A servo turns a water valve in a drone's spray module, and the two shafts need a coupling. Measure from the servo's front face, along the common axis. Both shafts are 6 mm round. The servo's has a 4.5 mm square milled on it from 0.2 to 6 mm, with corners left round at 6 mm and flats 3.97 mm wide. The valve's stem has the same square from 9 to 18.5 mm and is round beyond that. The valve's support plate begins at 21 mm.

The servo swings 180° back and forth and can stall at 3.4 N m. Play should be small, since the valve's ports are only 5 mm wide. The coupling must not creep along the shafts, and its fastening must be within reach of a hexagon key from one side. It lives in a housing that gets wet with detergent. One per drone, 100 a year.

Both shafts end in the same square, so a plain sleeve with one square hole right through is enough. I turn it from 303 stainless, which stands the detergent, and broach the hole to 4.54 mm.

It is 17.5 mm long and sits from 0.5 to 18 mm, clear of servo and support plate. That gives 5.5 mm of grip on the servo and 9 mm on the stem. The short end decides: between the shaft's rounded corners the flats are 3.97 mm wide, so at stall their edges press with 3 × 3,400 / (5.5 × 3.97²) = 118 MPa, which the steel bears.

The outside is 14 mm. This leaves 3.8 mm of wall at the square's corners and 4.7 mm over its flats, enough thread for M3 set screws 4 mm long. There is one over each shaft, both on the same side. They press the square against one flat, which takes out the 0.04 mm of play, and they fix the sleeve lengthwise.

CAD program (FreeCAD, mm):

```python
"""Valve coupler. z runs along the shafts from the sleeve's servo end, which lies 0.5 mm from the servo's front face; the set screws are on the +y side.
The constants in X are places along the housing, where the servo's front face is at 164."""

import FreeCAD as App
import Part
from FreeCAD import Vector

VALVE_X = 205
VALVE_BOX = 28
SERVO_X = 153
DRIVE_SQUARE = 4.5  # on the servo's shaft and the valve's stem
BRIDGE_T = 6
Y_AXIS = Vector(0, 1, 0)

STEM_L = 18
SERVO_SHAFT_X, COUPLER_BORE = (SERVO_X + 11, SERVO_X + 16), DRIVE_SQUARE + 0.04
COUPLER_X, COUPLER_D, COUPLER_SCREWS = (SERVO_SHAFT_X[0] + 0.5,
                                        VALVE_X - VALVE_BOX / 2 - BRIDGE_T - 3), 14, (SERVO_SHAFT_X[0] + 3, VALVE_X - VALVE_BOX / 2 - STEM_L + 4.5)

length = COUPLER_X[1] - COUPLER_X[0]
coupler = Part.makeCylinder(COUPLER_D / 2, length)
coupler = coupler.cut(Part.makeBox(COUPLER_BORE, COUPLER_BORE, length, Vector(-COUPLER_BORE / 2, -COUPLER_BORE / 2, 0)))
for x in COUPLER_SCREWS:
    coupler = coupler.cut(Part.makeCylinder(3 / 2, COUPLER_D, Vector(0, 0, x - COUPLER_X[0]), Y_AXIS))

result = coupler
Part.show(result)
```
